A drone's four motor pods each have a position lamp on top, and it needs a cover that spreads the light and can be seen from the side.

Heights are from the pod's deck; x runs outward from the motor's axis. The cover drops into an oval well 52 x 44 mm, centred at x −1.5, whose rim rises to 15.5 mm at its highest. The lamp board, 22 x 28 mm, is centred at x −3 with its top at 3.1 mm. Its lead arches up to about 13 mm near x −14.5. Two 2.2 mm tapping screws, 9.5 mm long, go down into bosses at x 15.5, 11 mm to each side; the bosses end at the deck and are 4.5 mm deep. It lives outdoors, and rain must not stand in it. Make 160 a year.

To be seen from the side, the cover has to stand above a 15.5 mm rim, so it bulges to about 22 mm. That also clears the lamp's lead. Translucent resin spreads the light, and printing it rim down gives the double curve without a mould.

The wall is 1.2 mm, thin enough to pass light. The outline is 0.2 mm inside the well all round, so it drops in without fitting work.

At the two screws the shell thickens into solid columns that stand on the deck. The heads sit 5 mm up in 4.8 mm wells, which leaves 4.5 mm of a 9.5 mm screw for the boss. The columns take the clamping force in compression, so the thin shell isn't bent. Each well would hold water, so a slot 1.6 mm wide drains it outward from 1 mm above the head's seat. Only a thin ring round the head stays wet.

The part in build123d (millimetres):

```python
"""Dome. z = 0 lies 8 below the pod's deck, on which the rim stands."""

from build123d import *

POD_DECK_Z = 8
DOME_AT, DOME_PLAN, DOME_BULGE, DOME_WALL = -1.5, (26, 22), (32, 22.7, 7), 1.2
DOME_SCREWS, DOME_HEAD_Z, DOME_DRAIN = ((15.5, 11), (15.5, -11)), 13, 1.6
CUT = Mode.SUBTRACT


def link(a, b, width):
    """A bar with round ends from a to b."""
    with BuildSketch() as sketch:
        SlotCenterPoint(((a[0] + b[0]) / 2, (a[1] + b[1]) / 2), b, width)
    return sketch.face()


def rod(start, way, d, length):
    return Solid.make_cylinder(d / 2, length, Plane(start, z_dir=way))


def oval(grow, z0, z1):
    with BuildPart() as part:
        with BuildSketch(Plane.XY.offset(z0)), Locations((DOME_AT, 0)):
            Ellipse(DOME_PLAN[0] + grow, DOME_PLAN[1] + grow)
        extrude(amount=z1 - z0)
    return part.part


def dome_body(wall):
    long, r, z = DOME_BULGE
    with BuildPart() as part:
        with BuildSketch(Plane.XZ), Locations((DOME_AT - 2, z)):
            Ellipse(long - wall, r - wall)
            Rectangle(100, 50, align=(Align.CENTER, Align.MIN), mode=CUT)
        revolve(axis=Axis((0, 0, z), (1, 0, 0)))
        add(oval(-0.2 - wall, POD_DECK_Z, 40), mode=Mode.INTERSECT)
    return part.part


with BuildPart() as room:
    add(dome_body(DOME_WALL))
    add([Solid.extrude(link((x, y), (x, 1.5 * y), 7.2), (0, 0, 40)) for x, y in DOME_SCREWS], mode=CUT)
with BuildPart() as part:
    add(dome_body(0))
    add(room.part, mode=CUT)
    for x, y in DOME_SCREWS:
        add([rod((x, y, 0), (0, 0, 1), 2.5, 40), rod((x, y, DOME_HEAD_Z), (0, 0, 1), 4.8, 40)], mode=CUT)
        add(Solid.extrude(Pos(0, 0, DOME_HEAD_Z + 1) * link((x, y), (x, 2 * y), DOME_DRAIN), (0, 0, 20)), mode=CUT)

result = part.part
```
